Design the foot for both ends of a switch body, at 60,000 a year. The body's end has a recess 2 mm deep and 84.3 mm wide, open downward and reaching 15.15 mm above the shaft. The shaft lies 58 mm above the mounting plate. M5 clamping rods pass at 37 mm to one side and 8 mm above the shaft, and diagonally opposite; seen from outside, the other end has them on the other diagonal. One end holds a bearing bush of 24.05 mm diameter by a press fit, and a 23 mm rotor end turns freely in the other. M6 fixings are 69 mm apart, 11 mm outward from the recess's floor. One foot needs an M6 earth bolt. A 150 N pull on the handle, 178 mm above the plate, tips the switch across the fixings. It works in a dry cabinet.

One pressing for both ends saves a die, so it carries the features of both. It is 2 mm steel, flush in the recess, bent once in a progressive die and zinc plated.

- Four 5.5 mm rod holes, at 37 mm to either side and 8 mm above and below the shaft, serve either diagonal.
- A 24 mm bore grips the bush with 0.05 mm of interference and clears the rotor by 0.5 mm all round. Its seat is reamed for the press fit.
- The foot points outward, where a spanner reaches it. Its two slots are 7 mm wide and open at the end, so they also accept fixings set slightly further out.
- Tipping gives 150 N x 178 mm / 69 mm = 390 N at one fixing. With 7.5 mm to the bend and half the 84 mm width, that is about 100 MPa, if this foot takes it alone.
- A 7 mm hole, 17 mm above the plate, takes the earth bolt.

The model, in OpenSCAD:

```openscad
// Bracket. Four rod holes let one pressing serve both ends.
// The origin is on the shaft's axis, at the recess's floor; Y points up and Z outward.

$fn = 96;
eps = 0.01;

SHAFT_H = 58;
ROD_AT = [37, 8];
ROD_HOLE = 5.5;
SHEET = 2;
BEND_R = 1.5;
BRACKET_W = 84;
BRACKET_TOP = 15;
FOOT = 16;
BORE = 24;
FOOT_SLOT = 7; // for M6
FOOT_SLOT_AT = 11;
FOOT_SLOT_PITCH = 69;
EARTH_H = 17;
EARTH_HOLE = 7;

function arc(c, r, from, to, n = 24) =
    [for (i = [0:n]) let (a = from + (to - from) * i / n) c + r * [cos(a), sin(a)]];

// Side view of the bent sheet
module profile() {
    bend = [SHEET + BEND_R - SHAFT_H, SHEET + BEND_R];
    polygon(concat(
        [[BRACKET_TOP, 0]],
        arc(bend, BEND_R + SHEET, 270, 180),
        [[-SHAFT_H, FOOT], [SHEET - SHAFT_H, FOOT]],
        arc(bend, BEND_R, 180, 270),
        [[BRACKET_TOP, SHEET]]
    ));
}

// Waste outside a rounded corner that points to +x, +y
module corner(r) {
    translate([-r, -r])
        difference() {
            square(r + eps);
            circle(r);
        }
}

module hole(d) {
    translate([0, 0, -eps])
        cylinder(d = d, h = SHEET + 2 * eps);
}

// Open slot with a rounded mouth
module foot_slot() {
    hull()
        for (y = [FOOT_SLOT_AT, 2 * FOOT - FOOT_SLOT_AT])
            translate([0, y])
                circle(d = FOOT_SLOT);
    for (side = [0, 1])
        mirror([side, 0])
            translate([-FOOT_SLOT / 2, FOOT])
                corner(SHEET / 2);
}

difference() {
    rotate([90, 0, 90])
        linear_extrude(BRACKET_W, center = true)
            profile();

    // Top corners
    translate([0, 0, -eps])
        linear_extrude(SHEET + 2 * eps)
            for (side = [0, 1])
                mirror([side, 0])
                    translate([BRACKET_W / 2, BRACKET_TOP])
                        corner(SHEET);

    hole(BORE);
    for (x = [-1, 1], y = [-1, 1])
        translate([x * ROD_AT[0], y * ROD_AT[1], 0])
            hole(ROD_HOLE);
    translate([0, EARTH_H - SHAFT_H, 0])
        hole(EARTH_HOLE);

    // Foot slots and corners
    translate([0, SHEET - SHAFT_H + eps, 0])
        rotate([90, 0, 0])
            linear_extrude(SHEET + 2 * eps)
                for (side = [0, 1])
                    mirror([side, 0]) {
                        translate([FOOT_SLOT_PITCH / 2, 0])
                            foot_slot();
                        translate([BRACKET_W / 2, FOOT])
                            corner(SHEET / 2);
                    }
}
```
